Between motor and tool, a robot's roll drive has two belt stages. This wheel links them on one vertical shaft. Datum: floor plate at z = 0.
- Overall reduction 15:1, from a 16-tooth motor pulley to a 64-tooth output pulley, both HTD 5M.
- First belt: 9 mm wide, 540 mm long, centres 171.4 mm, at z = 3 to 12.
- Second belt: 15 mm wide, 475 mm long, centres 132 mm, at z = 15 to 30.
- Shaft: ground 12.03 mm for a press fit. Its rim at z = 30.5 stops the wheel and guards the second belt's upper edge.
- Posts 12 mm thick stand 58 mm from the axis.
- Peak torque 6.75 N m, reversing often, so keep inertia low.
- No play between the stages.
- 500 per year.

The belt lengths and centres fit 60 teeth for the first stage and 16 for the second: 60/16 × 64/16 = 15. I make both in one piece, so no joint has to carry 6.75 N m or can work loose.

The wheel is turned from 6061-T6, with the bore reamed in the same chucking, and the teeth are milled. Its lower flange is 99.2 mm across and clears the posts by 2.4 mm. The whole piece is 29.5 mm long and presses onto the shaft over its full length.

Between the two tooth rings a 2 mm step, 29.1 mm across, holds the second belt's lower edge and keeps it off the large wheel.

The 16-tooth end has 4 mm of metal between bore and tooth gaps. In the large wheel, six 20 mm holes on a 54 mm circle take out about 58 g and leave 7 mm webs between them and 8 mm under the teeth.

The model, in FreeCAD:

```python
"""Idler wheel. Wheel and pinion are one piece, so that no joint carries the roll's torque.

Here z = 0 is the upper face of the lower flange, 2.5 mm above the floor plate.
"""

import math
import FreeCAD as App
import Part
from FreeCAD import Vector


def circle_of(count, d, first=0.0):
    """Places spread evenly on a pitch circle."""
    turns = [math.radians(first + 360 * k / count) for k in range(count)]
    return [(d / 2 * math.cos(t), d / 2 * math.sin(t)) for t in turns]


LEAD_IN = 0.5
BELT_PITCH = 5
PITCH_LINE = 0.57
GAP_DEPTH, GAP_R, GAP_FLARE, TIP_R = 2.16, 1.56, 7, 0.48  # the HTD 5M groove: a round bottom, flared flanks and rounded tips
RIM_T = 1.5
RIM_H = 2.4
IDLER_D = 12
WHEEL_TEETH, WHEEL_WIDTH = 60, 10
PINION_TEETH, PINION_WIDTH = 16, 16
WHEEL_HOLE_D = 20
WHEEL_HOLES = circle_of(6, 54, 30)


def tip_radius(teeth):
    return teeth * BELT_PITCH / math.tau - PITCH_LINE


IDLER_STEP = 2
PINION_Z = WHEEL_WIDTH + IDLER_STEP  # on the idler wheel


def chamfered(corners):
    """A turning profile of (radius, z) corners; a third number breaks that corner."""
    points = []
    for before, (r, z, *size), after in zip(corners[-1:] + corners[:-1], corners, corners[1:] + corners[:1]):
        corner = Vector(r, 0, z)
        if size:
            for other in (before, after):
                way = (Vector(other[0], 0, other[1]) - corner).normalize()
                points.append(corner + way * size[0])
        else:
            points.append(corner)
    return points


def turned(corners):
    """Revolves a turning profile about z."""
    points = chamfered(corners)
    half = Part.Face(Part.makePolygon(points + points[:1]))
    return half.revolve(Vector(0, 0, 0), Vector(0, 0, 1), 360)


def gap_centres(teeth):
    """For a gap that opens along x: the centres of its bottom and of the tip on its +y side, and the normal of the flank between them."""
    tip, flare = tip_radius(teeth), math.radians(GAP_FLARE)
    along = Vector(math.cos(flare), math.sin(flare), 0)
    normal = Vector(-math.sin(flare), math.cos(flare), 0)
    bottom = Vector(tip - GAP_DEPTH + GAP_R, 0, 0)
    aside = bottom.dot(normal) + GAP_R + TIP_R
    return bottom, normal * aside + along * math.sqrt((tip - TIP_R) ** 2 - aside**2), normal


def tooth_gaps(teeth, width, z=0.0):
    bottom, tip, normal = gap_centres(teeth)
    outward = Vector(tip).normalize()
    root, flank, land = bottom + normal * GAP_R, tip - normal * TIP_R, tip + outward * TIP_R
    tip_middle = tip + (outward - normal).normalize() * TIP_R
    outer = land + Vector(RIM_H, 0, 0)

    def flipped(p):
        return Vector(p.x, -p.y, p.z)

    edges = [
        Part.Arc(flipped(root), bottom - Vector(GAP_R, 0, 0), root).toShape(),
        Part.LineSegment(root, flank).toShape(),
        Part.Arc(flank, tip_middle, land).toShape(),
        Part.LineSegment(land, outer).toShape(),
        Part.LineSegment(outer, flipped(outer)).toShape(),
        Part.LineSegment(flipped(outer), flipped(land)).toShape(),
        Part.Arc(flipped(land), flipped(tip_middle), flipped(flank)).toShape(),
        Part.LineSegment(flipped(flank), flipped(root)).toShape(),
    ]
    gap = Part.Face(Part.Wire(edges)).extrude(Vector(0, 0, width))
    gap.translate(Vector(0, 0, z))
    return [gap.rotated(Vector(0, 0, 0), Vector(0, 0, 1), 360 * k / teeth) for k in range(teeth)]


PINION_TOP, PINION_RIM = PINION_Z + PINION_WIDTH, tip_radius(PINION_TEETH) + RIM_H


def idler_wheel_profile():
    tip, pinion = tip_radius(WHEEL_TEETH), tip_radius(PINION_TEETH)
    return [
        (IDLER_D / 2, -RIM_T, LEAD_IN),
        (tip + RIM_H, -RIM_T, 0.3),
        (tip + RIM_H, 0, 0.3),
        (tip, 0),
        (tip, WHEEL_WIDTH, 0.3),
        (PINION_RIM, WHEEL_WIDTH),
        (PINION_RIM, PINION_Z, 0.3),
        (pinion, PINION_Z),
        (pinion, PINION_TOP, 0.3),
        (IDLER_D / 2, PINION_TOP, LEAD_IN),
    ]


wheel = turned(idler_wheel_profile())
wheel = wheel.cut(tooth_gaps(WHEEL_TEETH, WHEEL_WIDTH)).removeSplitter()
wheel = wheel.cut(tooth_gaps(PINION_TEETH, PINION_WIDTH, PINION_Z)).removeSplitter()
holes = [Part.makeCylinder(WHEEL_HOLE_D / 2, WHEEL_WIDTH + RIM_T, Vector(x, y, -RIM_T)) for x, y in WHEEL_HOLES]
wheel = wheel.cut(holes).removeSplitter()

result = wheel
Part.show(result)
```
